Background: two aluminium levers swing on a cast aluminium boss that is not machined. They need a proper bearing between, and something to keep them on.
- Boss: 8 mm across at its root, 7.4 mm at its end, 17.8 mm long, standing on a flat shoulder 14 mm across.
- Levers: eyes of 10 mm; hubs 14 mm across, 8.0 and 8.8 mm long, plus two 0.5 mm washers. They need about 0.5 mm of end play in all.
- Fixing: an M4 x 10 screw with an 8 mm head enters the boss's end. It must hold the bearing still while the levers stay free, and needs 6 mm of thread in the boss.
- Load: about 210 N from each lever when squeezed hard, most of it about 2.5 mm from the shoulder. The 8.8 mm hub is the rear one, away from the shoulder.
- Grease, splashes of water and ethanol.
- Quantity: 60,000 a year.

A thin tube with a floor does all three jobs: it bears, retains and is clamped. Cold-headed C10C steel, extruded and pierced, makes it in one piece at 60,000 a year, and zinc plating protects it.

The outside is 9.9 mm, 0.1 mm under the eyes. The 8.3 mm bore slips over the rough boss and leaves a 0.8 mm wall. Mean bearing pressure is low: 210 / (9.9 × 7.5) = 2.8 MPa on the shorter hub, less its chamfer. The rear hub is worse off, since its load acts up to 11 mm in front of its middle and tilts it. On its 8.3 mm of bore that makes up to 210 / (9.9 × 8.3) + 6 × 210 × 11 / (9.9 × 8.3²) = 23 MPa at the edge. Die-cast aluminium yields at about 160 MPa, so it bears this too.

The length sets the end play. Hubs and washers add up to 17.8 mm, and the tube is 18.3 mm. It is also 0.5 mm longer than the boss, so the screw presses its rim on the shoulder and never pinches the levers.

A 14 mm flange, 1.5 mm thick, covers the rear hub. It continues inward to a 4.5 mm hole, which gives the screw's head a floor to clamp and leaves 8 mm of thread in the boss. A small chamfer leads the rim into the eyes.

The part in FreeCAD (millimetres):

```python
"""Pivot bush. Its origin lies in the flange's bearing face; its rim seats on the body."""

import FreeCAD as App
import Part
from FreeCAD import Vector

ROOT_TOP = 0
PIVOT_D = 10
PLAY = 0.1
END_PLAY = 0.5
HUB_END = -17.5
SHIM_T = 0.5
BUSH_BORE = 8.3
FLANGE_D = 14
FLANGE_T = 1.5
FLANGE_BORE = 4.5
FACE_PLAY = END_PLAY / 5
SHIM_GAP = SHIM_T + 2 * FACE_PLAY
SHOULDER_Z, FLANGE_Z = ROOT_TOP + SHIM_GAP, HUB_END - FACE_PLAY

bush = Part.makeCylinder((PIVOT_D - PLAY) / 2, SHOULDER_Z - FLANGE_Z)
rim = max(bush.Edges, key=lambda e: e.CenterOfMass.z)
bush = bush.makeChamfer(0.2, [rim])
bush = bush.cut(Part.makeCylinder(BUSH_BORE / 2, SHOULDER_Z - FLANGE_Z))

flange_base = Vector(0, 0, -FLANGE_T)
flange = Part.makeCylinder(FLANGE_D / 2, FLANGE_T, flange_base)
flange = flange.cut(Part.makeCylinder(FLANGE_BORE / 2, FLANGE_T, flange_base))

result = bush.fuse(flange).removeSplitter()
Part.show(result)
```
